Design the gear that a bought servo drives to swing a robot's column. The motor gives 80 N m at peak, reverses constantly, and runs at up to 3,730 rpm.

Zero is the end face of the motor's rotor, 40 mm across. Inside it: a smooth bore of 28, 9 deep, then a splined socket with 20 involute teeth of module 1.25 and 20° down to 45, then an M10 thread 20 deep in the floor. Outside it, the housing leaves a way of 66 mm from 1 to 29, through which the gear is fitted. The mating wheel lies from 31 to 61: 82 teeth, module 3, 20°, 0.06 thin, axis 150 mm away. Beyond it there is room to 100. All runs in oil.

Any gear must go into any motor. Play at the teeth: 0.15 mm at most. We can't grind teeth. Quantity: 1,000 a year.

Eighteen teeth of module 3 fit the 150 mm centres, and at 60 mm over the tips the gear passes the 66 mm way. The teeth are 32 long, 1 more than the wheel at each end, and 0.06 thin.

The spline alone would rattle at each reversal, and a close one wouldn't fit every motor. So I thin its teeth by 0.18 and give it neither centring nor clamping to do. A ground pilot of 27.98 centres the gear in the 28 bore. An M10 screw of class 12.9 through an 11 mm bore draws a 39 mm collar against the rotor's face. With about 45 kN of preload, friction of 0.12 and a mean radius of 17 mm, the joint holds some 92 N m.

Between pilot and spline, a neck of 21.5 lets the hob run out. It is the weakest section in torsion, at 44 MPa for 80 N m. The material is quenched and tempered 42CrMo4, finish-hobbed and then nitrided, which needs no grinding afterwards.

CAD program (CadQuery, mm):

```python
"""A1 pinion. The rotor's end face, the brief's zero, lies at z = 475; the motor is above it, and the gear's teeth are below."""

import math
import cadquery as cq


def polar(radius, degrees):
    return radius * math.cos(math.radians(degrees)), radius * math.sin(math.radians(degrees))


SLIP = 0.04
CLEAR = {10: 11}
MAIN_SPLINE = dict(module=1.25, teeth=20, d=27.5, length=22, neck=21.5, run_out=14, pilot=8)  # 12 MPa on half its flanks at the peak torque
MAIN_PILOT = 28
SPIGOT = 5
DECK = 480
A1_SPUR = dict(module=3, pinion=18, level=414, width=30, backlash=0.06)  # each gear's teeth are 0.06 thin, so the pair has 0.12 of play
A1_SPLINE_PLAY = 0.18  # off the teeth of the pinion's spline: its pilot centres it, and its draw screw clamps it to the rotor
A1_NECK = [DECK - SPIGOT + MAIN_SPLINE["pilot"] + run for run in (0, MAIN_SPLINE["run_out"])]
EDGE = 0.5


def tooth_outline(module, teeth, backlash, first=0, steps=4, tip=1.1):
    """The (x, y) points around involute teeth, the first of them centred at the angle first."""
    pitch, root = module * teeth / 2, -1.25 * module
    base, thick = pitch * math.cos(math.radians(20)), module * math.pi / 2 - backlash

    def involute(r):
        a = math.acos(min(1, base / r))
        return math.tan(a) - a

    def half(h):
        return math.degrees(thick / 2 / pitch + involute(pitch) - involute(pitch + h))

    low = max(root, base - pitch)
    heights = [root] * (low > root + 0.05 * module) + [low + (tip * module - low) * k / steps for k in range(steps + 1)]
    flank = [(h, -half(h)) for h in heights] + [(h, half(h)) for h in heights[::-1]]
    return [polar(pitch + h, a + first + 360 * k / teeth) for k in range(teeth) for h, a in flank]


start = A1_SPUR["level"] - 1
gear_end = A1_SPUR["level"] + A1_SPUR["width"] + 1
rotor_face = DECK - SPIGOT
end = A1_NECK[1] + MAIN_SPLINE["length"]

tip_r = A1_SPUR["module"] * (A1_SPUR["pinion"] + 2) / 2
collar_r = 39 / 2
pilot_r = (MAIN_PILOT - SLIP / 2) / 2
spline_r = MAIN_SPLINE["d"] / 2
neck_r = MAIN_SPLINE["neck"] / 2
bore_r = CLEAR[10] / 2
pilot_edge = (pilot_r - spline_r) / 2

# The turned piece, with its chamfers, neck and bore
profile = [
    (bore_r + EDGE, start),
    (tip_r - EDGE, start),
    (tip_r, start + EDGE),
    (tip_r, gear_end - EDGE),
    (tip_r - EDGE, gear_end),
    (collar_r, gear_end),
    (collar_r, rotor_face - EDGE),
    (collar_r - EDGE, rotor_face),
    (pilot_r, rotor_face),
    (pilot_r, A1_NECK[0] - pilot_edge),
    (pilot_r - pilot_edge, A1_NECK[0]),
    (neck_r, A1_NECK[0]),
    (neck_r, A1_NECK[1]),
    (spline_r, A1_NECK[1]),
    (spline_r, end - EDGE),
    (spline_r - EDGE, end),
    (bore_r + EDGE, end),
    (bore_r, end - EDGE),
    (bore_r, start + EDGE),
]
blank = cq.Workplane("XZ").polyline(profile).close().revolve(360, (0, 0, 0), (0, 1, 0))

teeth = (
    cq.Workplane("XY", origin=(0, 0, start - 1))
    .polyline(tooth_outline(A1_SPUR["module"], A1_SPUR["pinion"], A1_SPUR["backlash"], first=180 / A1_SPUR["pinion"]))
    .close()
    .extrude(end - start + 2)
)

# The gaps between the spline's teeth
gaps = (
    cq.Workplane("XY", origin=(0, 0, A1_NECK[1]))
    .circle(MAIN_SPLINE["module"] * (MAIN_SPLINE["teeth"] + 4) / 2)
    .polyline(tooth_outline(MAIN_SPLINE["module"], MAIN_SPLINE["teeth"], A1_SPLINE_PLAY))
    .close()
    .extrude(MAIN_SPLINE["length"])
)

result = blank.intersect(teeth).cut(gaps)
```
